A tool box opens to both sides, and each side has one handle that spreads its trays and carries half the weight. At each end of the box the handle turns on two pivots, 83 mm apart, on a lower and an upper tray. Each is a 6 mm journal, 2.5 mm long, and the journals' inner shoulders are 506.4 mm apart across the box.

Shut, the line through the pivots leans 24° toward the box's centre plane, which is 76 mm from the lower pivot. There the two handles must come together for one hand. The lids and padlock tabs reach 106 mm above the lower pivot, and a gloved hand needs 35 mm. A 16 mm wide link moves in parallel, its centre line 22.8 mm from the pivots' line at the closest.

Allow 175 N at the middle of the grip with no permanent bend. Damp, oily use; 100,000 a year.

The meeting point fixes the length. With the grip 169 mm up the leg, its centre is 76 − 169 × sin 24° = 7.3 mm from the middle plane, so two 14 mm tubes lie 0.5 mm apart. Its underside is then 41 mm above the padlock tabs.

The piece is S235 tube, 14 × 1 mm, powder coated. Taken as simply supported over 521 mm, 175 N gives 184 MPa against a yield of 235 MPa.

The same tube makes the legs, so there is nothing to weld. Their ends are pressed flat to 2 mm, which fits the journals with 0.5 mm of play before coating. Flattening widens them to 21.4 mm and still leaves 4.1 mm to the link. The flats sit at the inner side of the tube, close to the trays.

Bends have a 28 mm radius, two diameters. The eyes are 6.35 mm to allow for the coat. A 3 mm hole just above each flat drains and vents the tube.

CAD program (CadQuery, mm):

```python
"""Handle. A U of tube with its legs pressed flat to the inside; the origin is on the axis of the lower pivots, and z runs up the legs, which lean 24° when the box is shut."""

from math import pi
import cadquery as cq

LENGTH = 500
PITCH = 83
BOSS_H = 1.2
SHOULDER_D = 6
EYE_D = SHOULDER_D + 0.35
FLANGE_T = 2
HANDLE_PLAY = 0.5
BOSS_Y = LENGTH / 2 + BOSS_H
HANDLE_Y = BOSS_Y + FLANGE_T + HANDLE_PLAY / 2
TUBE_D, TUBE_R = 14, 28
TUBE_WALL = 1
GRIP_H = 86  # above the upper pivot; the two grips meet when the box is shut
FLAT_END, FLARE = 7.5, 1.2 * TUBE_D
FLAT_W, FLAT_T = pi * (TUBE_D - TUBE_WALL) / 2 + TUBE_WALL, 2 * TUBE_WALL
SLIT = 0.1  # what is left of the bore where the tube closes
DRAIN_D, DRAIN_Z = 3, PITCH + FLAT_END + 12  # drain and vent low in the inner side of each leg

tube_y, flat_y = HANDLE_Y + TUBE_D / 2, HANDLE_Y + FLAT_T / 2
flat_z, top = PITCH + FLAT_END, PITCH + GRIP_H


def flat_section(width, height):
    """Slot outline at the upper end of the flat."""
    r = height / 2
    x = width / 2 - r
    return (
        cq.Workplane("XY", origin=(0, flat_y, flat_z))
        .moveTo(-x, -r)
        .lineTo(x, -r)
        .threePointArc((x + r, 0), (x, r))
        .lineTo(-x, r)
        .threePointArc((-x - r, 0), (-x, -r))
        .close()
    )


def flare(inset):
    """Transition from the flat to the round tube, inset from its outer surface."""
    return (
        flat_section(FLAT_W - 2 * inset, max(FLAT_T - 2 * inset, SLIT))
        .workplane(offset=FLARE, origin=(0, tube_y, flat_z))
        .circle(TUBE_D / 2 - inset)
        .loft(combine=False)
    )


path = (
    cq.Workplane("YZ")
    .moveTo(tube_y, flat_z + FLARE)
    .lineTo(tube_y, top - TUBE_R)
    .tangentArcPoint((tube_y - TUBE_R, top), relative=False)
    .lineTo(0, top)
)
tube = (
    cq.Workplane("XY", origin=(0, tube_y, flat_z + FLARE))
    .circle(TUBE_D / 2)
    .circle(TUBE_D / 2 - TUBE_WALL)
    .sweep(path)
)
flat = flat_section(FLAT_W, FLAT_T).extrude(-(PITCH + 2 * FLAT_END))
eyes = (
    cq.Workplane("XZ", origin=(0, flat_y, 0))
    .pushPoints([(0, 0), (0, PITCH)])
    .circle(EYE_D / 2)
    .extrude(FLAT_T, both=True)
)
drain = (
    cq.Workplane("XZ", origin=(0, HANDLE_Y, DRAIN_Z))
    .circle(DRAIN_D / 2)
    .extrude(TUBE_D / 4, both=True)
)

handle = (
    tube.union(flare(0))
    .cut(flare(TUBE_WALL))
    .union(flat)
    .cut(eyes)
    .cut(drain)
    .mirror("XZ", union=True)
)

result = handle
```
